The middle tier of a micro servo's case carries the works. Heights are from its lower face, x from its centre toward the motor. It is 8.1 mm high and meets covers of 20 × 8.2 mm, whose hexagon pegs, 1 mm over corners, stand 18 × 6.2 mm apart, 1.9 mm long above and 1.5 below. From below come a 6 × 10 mm motor with its 2.25 mm pinion (x = 6.4, face at 6.75) and a 6 mm sensor (x = -5.9, face at 6.15, flat 2.6 mm from its axis, 1.3 mm shaft in a 1.9 mm bush that stands 0.5 mm above the face). Fixed gear pins of 0.8 and 0.6 mm stand at x = -1.6 and 2.6, under gears of 6.7 and 6.1 mm that start at 7.85 and 7.0. The output gear sits on the sensor's shaft, underside at 11.6. A lug under it, 30° wide, 1.1 mm deep and 1.65 to 3.1 mm from its axis, points away from the motor at mid-travel and turns 80° each way to its stops, which take 0.088 N·m; the gear's lower end bears 24 N sideways and 20 N down. A circuit board below, 6.4 mm wide, has its top at -1.65 and must be kept down. Its lead, three 0.6 mm cores side by side, leaves through a 2.2 mm notch in the lower cover's end wall by the sensor, open at the seam and with its floor at -1.65, and must be pinched there. 200,000 a year.

Parts enter from both ends, so I mould it in PA6, cored from both ends, with a 0.6 mm deck between. Walls are 0.6 mm, too, but the draft outside thins them to 0.53 mm at the upper seam.

- Motor: ribs 2 mm deep form a 6.03 mm pocket. The can stops on a ledge above the deck, whose 2.5 mm hole passes the pinion.
- Sensor: a flat-sided pocket keeps it from turning.
- Pins: posts with bores 0.02 mm under pin size, 2.57 and 1.72 mm deep, grip them. The post tops are the first gears' thrust faces, 0.03 mm below them.
- Output: a 3 mm tower, bored 1.32 mm for the sensor's shaft, ends 0.03 mm under the gear and takes the push. The stops join the tower and are braced to the side walls, so that they share the side load.
- Board: two fingers reach below the seam and end 0.03 mm above it.
- Covers: round 0.9 mm holes crush the corners of the pegs, which takes up scatter.

CAD program (FreeCAD, mm):

```python
"""Middle case. Origin on the lower seam. The constants' levels, such as DECK_TOP and PIN_FOOT, count from the lower cover's underside, 3.9 below it."""

import math
import FreeCAD as App
import Part
from FreeCAD import Vector

BODY_L = 20
BODY_W = 8.2
LOWER_SEAM, UPPER_SEAM = 3.9, 12
CORNER_R = 0.8
EDGE_R = 0.3
ROOT_R = 0.2
WALL, RIB = 0.6, 0.6
DRAFT = 0.5
FEATURE_DRAFT = 1
PEG_INSET = 1
PEG_HOLE_D = 0.9
UPPER_HOLE_DEPTH = 2.3
LOWER_HOLE_DEPTH = 2.7
POST_R = 0.85
PEG_X, PEG_Y = BODY_L / 2 - PEG_INSET, BODY_W / 2 - PEG_INSET
PRESS = 0.02
SLIP = 0.03
RUN = 0.02
LEAD_IN = 0.1
END_FLOAT = 0.03  # at each thrust face
PAD_D = 1.5
MOTOR_D = 6
MOTOR_L = 10
MOTOR_FOOT = 0.65
MOTOR_SEAT_DEPTH = 2
PINION_HOLE_D = 2.5
MOTOR_LEDGE_REACH = 1.5  # the ledge that it stops on, from its axis toward the gears
DECK_TOP = MOTOR_FOOT + MOTOR_L
DECK_Z = DECK_TOP - WALL
MESH_CENTRES = (3.8, 4.2, 4.2, 4.2, 4.3)
MESH_TIPS = ((2.25, 6.1), (2.45, 6.7), (2.45, 6.7), (2.75, 6.55), (3.15, 6.65))
WHEEL = 1
WHEEL_FACES = (0.6, 0.75, 0.75, 1.5)
WHEEL_GAP = 0.25
WHEEL_ROOM = 0.1
WHEEL_ROOM_R = MESH_TIPS[1][WHEEL] / 2 + WHEEL_ROOM
OUTPUT_X = -(BODY_L - BODY_W) / 2
PIN_A_X = OUTPUT_X + MESH_CENTRES[4]
PIN_B_X = PIN_A_X + MESH_CENTRES[3]
MOTOR_X = PIN_B_X + MESH_CENTRES[0]
GEAR_X = (PIN_B_X, PIN_A_X, PIN_B_X, PIN_A_X)
*GEAR_Z, OUTPUT_Z = [DECK_TOP + (k + 1) * WHEEL_GAP + sum(WHEEL_FACES[:k]) for k in range(5)]
PIN_A_D = 0.8
PIN_B_D = 0.6
PIN_FOOT = 9.4
PIN_FOOT_ROOM = 0.25  # under each pin, where the scatter of its cut length goes
PIN_FLOOR = PIN_FOOT - PIN_FOOT_ROOM
GEAR_PINS = (PIN_B_D, PIN_A_D, PIN_B_D, PIN_A_D)
PIN_SEAT_D = 1.9
TOWER_D, TOWER_MOUTH = 3, 0.8  # lower journal and thrust seat of the output, open where the wheels pass
LUG_ANGLE = 30
LUG_H = 1.1
STOP_TRAVEL = 80  # hard stops, each way from centre; they bear the stall torque
STOP_T, STOP_REACH, STOP_Y, STOP_DROP = 1.1, 2.3, 3.35, 0.15
BRACE_L, BRACE_T = 1.5, 0.85  # in front of each stop, under the lug's path
POT_D = 6
POT_FLAT = 2.6
POT_SEAT_DEPTH = 1.5
POT_BUSH_D = 1.9
POT_SHAFT_D = 1.3
BOARD_T = 0.4
BOARD_Z = 1.85
BOARD_TOP = BOARD_Z + BOARD_T
FINGER_X, FINGER_Y, FINGER_W, FINGER_T = -2.2, 2.75, 0.75, 0.6  # on the middle case
LEAD_D = 0.6
NOTCH_W, NOTCH_PLAY, LEAD_PINCH = 2.2, 0.1, 0.1  # lead exit at the output end
UP, DOWN = Vector(0, 0, 1), Vector(0, 0, -1)


def lean(height, angle=DRAFT):
    return height * math.tan(math.radians(angle))


def polar(radius, angle):
    return radius * math.cos(math.radians(angle)), radius * math.sin(math.radians(angle))


def polygon_face(points):
    return Part.Face(Part.makePolygon(points + points[:1]))


def solid_from(faces):
    shell = Part.Shell(faces)
    solid = Part.Solid(shell)
    if solid.Orientation == "Reversed" or solid.Volume < 0:
        shell.reverse()
        solid = Part.Solid(shell)
    return solid


def tapered(corners, z, height, angle=DRAFT):
    """A counterclockwise polygon extruded from z, up or down by height, with walls that lean in."""
    inset = lean(abs(height), angle)
    points = [Vector(x, y, z) for x, y in corners]
    ends = []
    for k, point in enumerate(points):
        before = (point - points[k - 1]).normalize()
        after = (points[(k + 1) % len(points)] - point).normalize()
        n1, n2 = Vector(-before.y, before.x, 0), Vector(-after.y, after.x, 0)
        ends.append(point + (n1 + n2) * (inset / (1 + n1.dot(n2))) + Vector(0, 0, height))
    sides = [polygon_face([points[k - 1], points[k], ends[k], ends[k - 1]]) for k in range(len(points))]
    return solid_from([polygon_face(points), polygon_face(ends)] + sides)


def block(x, y, length, width, z, height, angle=DRAFT):
    """A tapered rectangle, centred on x, y."""
    x1, x2, y1, y2 = x - length / 2, x + length / 2, y - width / 2, y + width / 2
    return tapered([(x1, y1), (x2, y1), (x2, y2), (x1, y2)], z, height, angle)


def rounded(corner, z, height, root=0):
    """A symmetric outline extruded from z, up or down by height, with walls that lean in and a fillet of radius root round the far end.
    corner lists the arcs of its first quadrant: centre x and y, radius, start and end angle. Clockwise arcs are hollow."""
    half = corner + [(-x, y, r, 180 - end, 180 - start) for x, y, r, start, end in reversed(corner)]
    arcs = half + [(-x, -y, r, start + 180, end + 180) for x, y, r, start, end in half]
    way, rise = math.copysign(1, height), abs(height)

    def bends(level, inset):
        return [[Vector(x, y, z + way * level) + Vector(*polar(r - math.copysign(inset, end - start), angle), 0)
                 for angle in (start, (start + end) / 2, end)]
                for x, y, r, start, end in arcs]

    foot = bends(0, 0)
    if root:
        setback = lean(root, 45 - DRAFT / 2)
        centre = lean(rise) + setback
        out, up = polar(root, DRAFT)
        shoulder = bends(rise - root + up, centre - out)
        out, up = polar(root, 45 + DRAFT / 2)
        middle = bends(rise - root + up, centre - out)
        head = bends(rise, centre)
    else:
        shoulder = head = bends(rise, lean(rise))

    def profile(k, i):
        edges = [Part.makeLine(foot[k][i], shoulder[k][i])]
        if root:
            edges.append(Part.Arc(shoulder[k][i], middle[k][i], head[k][i]).toShape())
        return edges

    faces = []
    for level in (foot, head):
        edges = []
        for k, bend in enumerate(level):
            if (bend[0] - level[k - 1][2]).Length > 1e-6:
                edges.append(Part.makeLine(level[k - 1][2], bend[0]))
            edges.append(Part.Arc(*bend).toShape())
        faces.append(Part.Face(Part.Wire(edges)))
    for k, (x, y, r, start, end) in enumerate(arcs):
        straight = foot[k][0] - foot[k - 1][2]
        if straight.Length > 1e-6:
            faces += [edge.extrude(straight) for edge in profile(k - 1, 2)]
        first = 0 if end > start else 2
        faces += [edge.revolve(Vector(x, y, 0), UP, abs(end - start)) for edge in profile(k, first)]
    return solid_from(faces)


def tier_room(z, depth, root=0):
    """The inside of a case tier from its seam at z, up or down by depth, with a post for a peg in each corner."""
    reach = POST_R + EDGE_R
    turn = math.degrees(math.asin((PEG_INSET - WALL - EDGE_R) / reach))
    x1, y1 = polar(reach, turn - 90)
    x2, y2 = polar(reach, -180 - turn)
    return rounded([
        (PEG_X + x1, PEG_Y + y1, EDGE_R, 0, 90 + turn),
        (PEG_X, PEG_Y, POST_R, turn - 90, -180 - turn),
        (PEG_X + x2, PEG_Y + y2, EDGE_R, -turn, 90),
    ], z, depth, root)


def output_pedestal():
    """What stands on the deck under the output gear: the tower that it runs on, and a braced hard stop on each side. Origin on the output's axis."""
    face_angle = 180 - STOP_TRAVEL - LUG_ANGLE / 2
    inner, outer = polar(TOWER_D / 4, face_angle), (lean(STOP_Y, 90 - face_angle), STOP_Y)
    brace_y, wall_y = STOP_Y - BRACE_T, (BODY_W - WALL) / 2
    brace = [(-BRACE_L, brace_y), (STOP_REACH, brace_y)]
    stops = []
    for corners, end in (
            (brace + [(STOP_REACH, wall_y), (-BRACE_L, wall_y)], UPPER_SEAM),
            (brace + [(STOP_REACH, STOP_Y), (-BRACE_L, STOP_Y)], OUTPUT_Z - LUG_H - WHEEL_GAP),
            ([inner, (STOP_T, inner[1]), (STOP_T, brace_y), (STOP_REACH, brace_y), (STOP_REACH, STOP_Y), outer], OUTPUT_Z - STOP_DROP)):
        stop = tapered(corners, 0, end - DECK_TOP)
        stops += [stop, stop.mirror(Vector(0, 0, 0), Vector(0, 1, 0))]
    height = OUTPUT_Z - END_FLOAT - DECK_TOP
    pedestal = Part.makeCone(TOWER_D / 2 + lean(height), TOWER_D / 2, height)
    pedestal = pedestal.multiFuse(stops).removeSplitter()
    pedestal = pedestal.cut(Part.makeCone(WHEEL_ROOM_R, WHEEL_ROOM_R + lean(height), height, Vector(PIN_A_X - OUTPUT_X, 0, 0)))
    pedestal = pedestal.cut(Part.makeCylinder((POT_SHAFT_D + RUN) / 2, height))
    pedestal = pedestal.cut(block(TOWER_D / 2, 0, TOWER_D, TOWER_MOUTH, 0, height, -DRAFT))
    return pedestal.removeSplitter()


top, floor, deck = UPPER_SEAM - LOWER_SEAM, DECK_TOP - LOWER_SEAM, DECK_Z - LOWER_SEAM
across = BODY_W - WALL
case = rounded([(BODY_L / 2 - CORNER_R, BODY_W / 2 - CORNER_R, CORNER_R, 0, 90)], 0, top)
case = case.cut(tier_room(0, deck, ROOT_R))
case = case.cut(tier_room(top, floor - top))

# Motor pocket: a rib on the near pin's seat, one on each side, and the end wall
ribs = [
    block(MOTOR_X - MOTOR_D / 2 - RIB / 4, 0, RIB, PIN_SEAT_D, deck, -MOTOR_SEAT_DEPTH),
    block(MOTOR_X, 0, RIB, across, deck, -MOTOR_SEAT_DEPTH),
]

# The motor's face lies flush with the deck and stops on a ledge, which the first wheel passes
ledge = Part.makeCylinder(BODY_W / 2, WALL, Vector(MOTOR_X, 0, floor))
ledge = ledge.common(Part.makeBox(
    MOTOR_LEDGE_REACH + (BODY_L - WALL) / 2 - MOTOR_X, across, WALL,
    Vector(MOTOR_X - MOTOR_LEDGE_REACH, -across / 2, floor)))
ledge = ledge.cut(Part.makeCylinder(MESH_TIPS[0][WHEEL] / 2 + WHEEL_ROOM, WALL, Vector(PIN_B_X, 0, floor)))
ledge = ledge.cut(Part.makeCylinder(PINION_HOLE_D / 2, WALL, Vector(MOTOR_X, 0, floor)))

# Potentiometer pocket: a wall against its flat, tied to the 0.8 pin's seat, and a rib on each of the other sides
flat_x = OUTPUT_X + POT_FLAT + (RIB + SLIP) / 2
ribs += [
    block(flat_x, 0, RIB, POT_D / 2, deck, -POT_SEAT_DEPTH),
    block(flat_x + RIB / 2, 0, RIB, PIN_SEAT_D - RIB, deck, -POT_SEAT_DEPTH),
    block(OUTPUT_X, 0, RIB, across, deck, -POT_SEAT_DEPTH),
    block(OUTPUT_X - POT_D / 2, 0, across - POT_D, RIB, deck, -POT_SEAT_DEPTH),
]

# A rib on each side runs on below the seam, as a finger that holds the board down
for way in (-1, 1):
    ribs.append(block(
        FINGER_X, way * (FINGER_Y - lean(deck) + across / 2) / 2,
        FINGER_W + 2 * lean(deck), across / 2 - FINGER_Y + lean(deck), deck, -deck))
    ribs.append(block(
        FINGER_X, way * (FINGER_Y + FINGER_T / 2),
        FINGER_W, FINGER_T, 0, BOARD_TOP + END_FLOAT - LOWER_SEAM))

# Tongue that closes the notch and pinches the lead
tongue = block(
    -(BODY_L - WALL) / 2, 0, WALL, NOTCH_W - 2 * NOTCH_PLAY,
    0, BOARD_TOP + LEAD_D - LEAD_PINCH - LOWER_SEAM, FEATURE_DRAFT)
for piece in ribs + [ledge, tongue]:
    case = case.fuse(piece).removeSplitter()

# Seats of the gear pins, with the thrust faces of the first two gears
for x, z, pin, d in zip(GEAR_X, GEAR_Z, GEAR_PINS, (PAD_D, PIN_SEAT_D)):
    depth = DECK_Z - (PIN_FLOOR - WALL)
    case = case.fuse(Part.makeCone(
        PIN_SEAT_D / 2, PIN_SEAT_D / 2 - lean(depth, FEATURE_DRAFT), depth, Vector(x, 0, deck), DOWN)).removeSplitter()
    height = z - END_FLOAT - DECK_TOP
    case = case.fuse(Part.makeCone(
        d / 2, d / 2 - lean(height, FEATURE_DRAFT), height, Vector(x, 0, floor))).removeSplitter()
    mouth = Vector(x, 0, z - END_FLOAT - LOWER_SEAM)
    case = case.cut(Part.makeCylinder((pin - PRESS) / 2, z - END_FLOAT - PIN_FLOOR, mouth, DOWN))
    case = case.cut(Part.makeCone((pin - PRESS) / 2 + LEAD_IN, (pin - PRESS) / 2, LEAD_IN, mouth, DOWN))

case = case.cut(Part.makeCylinder((MOTOR_D + SLIP) / 2, floor, Vector(MOTOR_X, 0, 0)))
case = case.cut(Part.makeCone(
    (MOTOR_D + SLIP) / 2 + LEAD_IN / 2, (MOTOR_D + SLIP) / 2, 3 * LEAD_IN,
    Vector(MOTOR_X, 0, deck - MOTOR_SEAT_DEPTH)))
pot = Part.makeCylinder((POT_D + SLIP) / 2, deck, Vector(OUTPUT_X, 0, 0))
pot = pot.cut(Part.makeBox(POT_D, 2 * POT_D, deck, Vector(OUTPUT_X + POT_FLAT + SLIP / 2, -POT_D, 0)))
case = case.cut(pot)
case = case.cut(Part.makeCylinder((POT_BUSH_D + SLIP) / 2, WALL, Vector(OUTPUT_X, 0, deck)))
case = case.fuse(output_pedestal().translated(Vector(OUTPUT_X, 0, floor))).removeSplitter()
case = case.cut(Part.makeCone(
    (POT_SHAFT_D + RUN) / 2 + LEAD_IN, (POT_SHAFT_D + RUN) / 2, LEAD_IN, Vector(OUTPUT_X, 0, floor)))

for z, way, depth in ((0, UP, LOWER_HOLE_DEPTH), (top, DOWN, UPPER_HOLE_DEPTH)):
    for x in (-PEG_X, PEG_X):
        for y in (-PEG_Y, PEG_Y):
            case = case.cut(Part.makeCylinder(PEG_HOLE_D / 2, depth, Vector(x, y, z), way))
            case = case.cut(Part.makeCone(PEG_HOLE_D / 2 + LEAD_IN, PEG_HOLE_D / 2, LEAD_IN, Vector(x, y, z), way))

result = case.removeSplitter()
Part.show(result)
```
